Between the motor and the reducer of a robot joint we need a wall that carries the rotor's front bearing, keeps the reducer's grease out of the motor and centres the reducer.

Datum z = 0 lies on the joint's seat, +z toward the reducer. The motor housing offers a 51.05 mm counterbore from z = 1 to its face at z = 4; from z = 3.2 its mouth widens to 53.65 mm, as a groove for an O-ring 51 × 1. The reducer's body closes on that face, with a 48 mm pilot bore 2.4 mm deep. Its turning parts start at z = 6.5. The bearing is 15 × 24 × 5, with its front face at z = 3; the shaft seal is 15 × 21 × 3. Motor windings begin at z = −3, outside a radius of 16 mm. The rotor may push toward the reducer with about 50 N.

There is no room for screws. Three go into each robot, 6,000 a year.

I make it a stepped disc, turned from 6061-T6 bar, since its whole job is to keep three diameters on one axis: the rim in the motor housing, the pilot for the reducer and the bearing seat.

The rim is 51.02 mm across and 3 mm thick, and fills the counterbore; its front edge is the inner wall of the O-ring's groove. The pilot in front is 47.97 mm across. The step between them lies under the reducer's face, which keeps the plate in, so it needs no screws. That alone doesn't surely clamp it: rim and counterbore are both 3 mm, and a rim only 0.02 mm thinner is loose by as much. So the rim must be bonded into the counterbore with retaining compound, behind the O-ring's groove; the 0.03 mm of play there suits it.

The bearing seat is 24.02 mm, for a bonded outer ring, and ends in a shoulder 1.5 mm wide. A 50 N push gives only 50 / 106 mm² = 0.5 MPa there. A collar with a 2.5 mm wall carries the seat back to z = −2, inside the windings and 1 mm in front of their face. Ahead of the shoulder a 21 mm bore takes the seal. The front stops at z = 6.2, which leaves 0.2 mm to the floor of the reducer's pilot bore and 0.3 mm to the turning parts.

The model, in CadQuery:

```python
"""Large bearing plate."""

import cadquery as cq


class Sizes:
    """A named set of sizes."""

    def __init__(self, pilot_d, stator_d, bearing_d):
        self.pilot_d = pilot_d
        self.stator_d = stator_d
        self.bearing_d = bearing_d


PILOT_PLAY = 0.03
BOND = 0.05
SLIP = 0.02  # on the diameters of bonded bearing seats, within H7
BREAK = 0.3
LARGE = Sizes(pilot_d=48, stator_d=50, bearing_d=24)
MOTOR_FLANGE = 4
BEARING_WIDTH, RING_SHOULDER, BEARING_FRONT, PLATE_BACK, PLATE_FRONT = 5, 1.5, 3, 1, 6.2


def bearing_plate_section(d):
    rim, pilot, bearing = (d.stator_d + BOND + 1 - PILOT_PLAY) / 2, (d.pilot_d - PILOT_PLAY) / 2, (d.bearing_d + SLIP) / 2
    seal, back = d.bearing_d / 2 - RING_SHOULDER, BEARING_FRONT - BEARING_WIDTH
    return [(bearing + BREAK, back), (bearing + 2.5, back), (bearing + 2.5, PLATE_BACK), (rim - BREAK, PLATE_BACK),
            (rim, PLATE_BACK + BREAK), (rim, MOTOR_FLANGE), (pilot, MOTOR_FLANGE),
            (pilot, PLATE_FRONT - BREAK), (pilot - BREAK, PLATE_FRONT), (seal + BREAK, PLATE_FRONT), (seal, PLATE_FRONT - BREAK),
            (seal, BEARING_FRONT), (bearing, BEARING_FRONT), (bearing, back + BREAK)]


d = LARGE

result = (
    cq.Workplane("XZ")
    .polyline(bearing_plate_section(d))
    .close()
    .revolve(360, (0, 0, 0), (0, 1, 0))
)
```
